A 0.5 mm braided cord leaves a guide wheel and rises to an anchor, anywhere up to upright and up to 30 degrees to either side. When steep, it would saw into the printed plastic nose that overhangs the wheel. Design the piece that keeps it off.

Take the wheel's axis as datum. The cord runs on an 18 mm pitch circle. The nose's underside is 13.6 mm above the axis. Its front edge is 15 mm out at the middle and curves back at 21.75 mm radius over a width of 30 mm. The nose can be cut to receive your part. A roller housing closes the underside from 9 mm out inward.

The cord pulls up to 38 N and runs at up to 0.14 m/s. The room is dry. We need 60 a year.

The cord needs a hard, smooth, rounded edge that follows the nose. Bright stainless 304 wire already has the round section. Rolling gives it the curve, and tumbling and polishing make it kind to the braid.

The wire is 2.5 mm thick, bent to 21 mm radius at its centre. Let into the nose's lower edge, it stands 0.5 mm proud, so even an upright cord clears the plastic face.

The cord first meets it at a slope of about 67.6 degrees, just before it would reach the bare edge at 67.8. Upright, it wraps the wire by 22.4 degrees and presses with 2 × 38 × sin 11.2° = 15 N, inward against the nose.

The bow spans 100 degrees, while the nose's curve spans 87. The extra runs in behind the nose's ends, where the roller housing covers it from below, so no wire end meets the cord. The ends are chamfered 0.3 mm.

The model, in CadQuery:

```python
"""Cord guard. A bow about z, with its middle toward +x, which is outward.

The origin is the bow's centre, 6.75 mm inward of the wheel's axis and 14.9 mm above it.
A steep cord bends round the bow and presses it into its seat.
"""

import cadquery as cq

BREAK = 0.3
NOSE_W = 30
NOSE_OUT = 15
BLOCK_D = 18
GUARD_D, GUARD_PROUD, GUARD_ARC = 2.5, 0.5, 100
NOSE_RISE = NOSE_OUT - BLOCK_D / 2
NOSE_R = ((NOSE_W / 2) ** 2 + NOSE_RISE ** 2) / (2 * NOSE_RISE)
GUARD_R = NOSE_R + GUARD_PROUD - GUARD_D / 2

result = (
    cq.Workplane("XZ")
    .moveTo(GUARD_R, 0)
    .circle(GUARD_D / 2)
    .revolve(GUARD_ARC, (0, 0, 0), (0, 1, 0))
    .rotate((0, 0, 0), (0, 0, 1), -GUARD_ARC / 2)
    .faces("%PLANE")
    .edges()
    .chamfer(BREAK)
)
```
